A ball joint must stay free of play when an off-centre payload tries to lift it. This part presses the ball into its seat.

- Datum: the ball's axis where it crosses a flat face. The 5 mm ball's centre lies 1 mm below that face.
- The face runs from x −3.5 to 13 mm and is 10 mm wide.
- Two M1.6 screws at x 10.8, y ±2.5 hold the part down, under a stiff pad that clamps everything beyond x 8.
- Force on the ball: 4 to 8 N, equal on both sides.
- A post, 2.4 mm thick, rises from the ball and leans up to 20° sideways.
- Ball and post are already in place and joined, so the part must go in from the +x side.
- The joint turns slowly, in high vacuum. 120 a year.

Since the post is in the way, the spring is a fork that slides in round it. I cut it from hard 301 strip, 0.3 mm thick, 9 wide and 16 long. It stays flat and needs no bending.

The slot is 4.2 mm wide, less than the ball. Its edges meet the ball where it is 4.2 across, 1.36 mm above its centre, so the ball lifts the tines by 0.36 mm, and that makes the force. Two tines of 2.4 mm, 8 mm long, would give 12 N/mm and 4.3 N. The slot ends at x 5.5, and the solid root beyond it stiffens the fork, so I expect 5 to 7 N. In normal use the stress stays below 500 MPa, which hard strip bears easily.

The leaning post reaches 1.9 mm sideways at that height, within the slot's 2.1.

The part in build123d (millimetres):

```python
"""Fork spring."""

from build123d import *

CLEARANCE = {1.6: 1.8, 2: 2.4, 3: 3.4, 6: 6.6}
STEP_X = (-19, -2.5)
BALL_X = -15.5
FORK_X, FORK_W, FORK_T, FORK_R = (-3, STEP_X[1] - BALL_X), 9, 0.3, 0.8
FORK_SLOT_W, FORK_SLOT_X = 4.2, 5.5
FORK_HOLES = [(10.8, -2.5), (10.8, 2.5)]


def span(xs, ys, r=0, mode=Mode.ADD):
    """A rectangle between two x and two y."""
    with Locations((sum(xs) / 2, sum(ys) / 2)):
        if r:
            RectangleRounded(xs[1] - xs[0], ys[1] - ys[0], r, mode=mode)
        else:
            Rectangle(xs[1] - xs[0], ys[1] - ys[0], mode=mode)


with BuildPart() as fork:
    with BuildSketch():
        span(FORK_X, (-FORK_W / 2, FORK_W / 2), FORK_R)
        with Locations((FORK_X[0], 0)):
            SlotOverall(2 * (FORK_SLOT_X - FORK_X[0]), FORK_SLOT_W, mode=Mode.SUBTRACT)
        with Locations(*FORK_HOLES):
            Circle(CLEARANCE[1.6] / 2, mode=Mode.SUBTRACT)
    extrude(amount=FORK_T)

result = fork.part
```
